The removable top of a glass vacuum chamber, carrying 24 screw ports. Datum: centre of its top face.

- Glass rim: 298 x 96 mm outside, corner radius 12, wall 12. The lid must find it by feel.
- Seal: a foam ring 5 mm thick, 302.4 x 102 outside, squeezed to 3.5. It must stay in the lid when lifted.
- Ports: two rows of 12, pitch 22, rows 36 apart. Each has a 13 mm shoulder on top, a 9.2 mm square 4 deep, then an 8.3 mm plug to 9 deep, which must seal. An M8 thread from 10.5 to 18 deep takes a nut 5 high.
- Four legs: 7 mm rods with M5 ends. The rod enters 9 mm and the thread ends 21.2 mm in.
- Load: 1,630 N of air pressure, spread evenly.
- Solvent vapour; lifted by hand.
- 1,000 a year; no mould of this length.

Air pressure bends the deck across the basin, so its thickness comes first. At 12.7 mm, a strip over 84 mm sees 2.2 MPa, or about 4 between the port recesses, which is low for PP. That depth also leaves the port's thread standing out below for its nut.

I mill the lid from 25.4 mm plate, top first and then the underside. The other half of the thickness becomes a skirt with 1 mm of play round the glass and a 2.5 mm chamfer to guide it on. A groove in the skirt, 1.2 mm deep at the ends and 2 at the sides, holds the foam's edge.

Port holes are reamed to 8.2 mm, so the plug is 0.1 tight. Square recesses of 9.4 mm stop the ports from turning, with 2.5 mm corners for the cutter. Corner ears put the legs outside the glass. Each leg hole is 7.2 mm wide for its first 9 mm, to take side load off the thread, and ends blind, 1.8 mm below the top.

The part in build123d (millimetres):

```python
"""Lid, from the skirt's lower edge at z = 0 up to the top face, the brief's datum, at z = LID_T."""

from build123d import *

PITCH, PER_ROW, ROW_GAP = 22, 12, 36
PORTS = [((i - (PER_ROW - 1) / 2) * PITCH, y) for y in (-ROW_GAP / 2, ROW_GAP / 2) for i in range(PER_ROW)]
BASIN_L = 298
BASIN_W = 96
BASIN_R = 12
ROOM_R = 7
SLAB_L, SLAB_W, SLAB_ROUND = 322, 117, 1.5
EAR_W, EAR_OUT, EAR_RUN, EAR_R, EAR_BLEND = 10, 7.5, 6, 5, 8
LID_T = 25.4
SKIRT_H, SKIRT_LEAD = 12.7, 2.5  # the pocket over the rim, and the chamfer that finds the glass
SKIRT_L, SKIRT_W, SKIRT_R = BASIN_L + 2, BASIN_W + 2, BASIN_R + 1
GASKET_W = 13
GASKET_T = 5
CHANNEL_H = 2
END_TUCK, SIDE_TUCK = 1.2, 2  # its edge is tucked this far into a groove in the skirt
GASKET_SIZE = (SKIRT_L + 2 * END_TUCK, SKIRT_W + 2 * SIDE_TUCK, SKIRT_R + END_TUCK)
PORT_HOLE = 8.2  # reamed
LEG_X = 155
LEG_Y = 52.5
LEGS = [(x, y) for x in (-LEG_X, LEG_X) for y in (-LEG_Y, LEG_Y)]
LEG_THREAD = 5
LEG_PITCH = 0.8
LEG_TAP = 22.4
LEG_DRILL = 23.6
SOCKET_D, SOCKET_H = 7.2, 9  # takes the side load off the thread
KEY_AF, KEY_R, KEY_H = 9.2, 2.4, 4  # a square under the port's shoulder keeps it from turning in the lid
RECESS_AF, RECESS_R, RECESS_H = KEY_AF + 0.2, KEY_R + 0.1, KEY_H + 0.3
GASKET_Z = SKIRT_H + CHANNEL_H - GASKET_T  # in the lid
UP = (Align.CENTER, Align.CENTER, Align.MIN)


def slab_outline():
    x, y = SLAB_L / 2, SLAB_W / 2
    ear = [(x - EAR_OUT, y - EAR_W - EAR_RUN), (x, y - EAR_W), (x, y)]
    end = [(u, -v) for u, v in reversed(ear)] + ear
    with BuildSketch() as outline:
        Polygon(*end, *[(-u, -v) for u, v in end], align=None)
        fillet([v for v in outline.vertices() if abs(v.X) > x - 1], EAR_R)
        fillet([v for v in outline.vertices() if abs(v.Y) < y - EAR_W - EAR_RUN + 1], EAR_BLEND)
    return outline.sketch


def gasket_outline():
    with BuildSketch() as outline:
        RectangleRounded(*GASKET_SIZE)
        RectangleRounded(SKIRT_L - 2 * GASKET_W, SKIRT_W - 2 * GASKET_W, ROOM_R, mode=Mode.SUBTRACT)
    return outline.sketch


with BuildPart() as lid:
    extrude(slab_outline(), amount=LID_T, dir=(0, 0, 1))
    fillet(lid.edges().group_by(Axis.Z)[-1], SLAB_ROUND)
    with BuildSketch():
        RectangleRounded(SKIRT_L, SKIRT_W, SKIRT_R)
    extrude(amount=SKIRT_H, mode=Mode.SUBTRACT)
    chamfer(lid.faces().sort_by(Axis.Z)[0].inner_wires()[0].edges(), SKIRT_LEAD)
    extrude(Pos(0, 0, GASKET_Z) * gasket_outline(), amount=GASKET_T, dir=(0, 0, 1), mode=Mode.SUBTRACT)
    with Locations(*PORTS):
        Hole(PORT_HOLE / 2)
    with BuildSketch(Plane.XY.offset(LID_T)), Locations(*PORTS):
        RectangleRounded(RECESS_AF, RECESS_AF, RECESS_R)
    extrude(amount=-RECESS_H, mode=Mode.SUBTRACT)
    with Locations(*LEGS):
        Cylinder(SOCKET_D / 2, SOCKET_H, align=UP, mode=Mode.SUBTRACT)
        Cylinder(LEG_THREAD / 2, LEG_TAP, align=UP, mode=Mode.SUBTRACT)
        Cylinder((LEG_THREAD - LEG_PITCH) / 2, LEG_DRILL, align=UP, mode=Mode.SUBTRACT)

result = lid.part
```
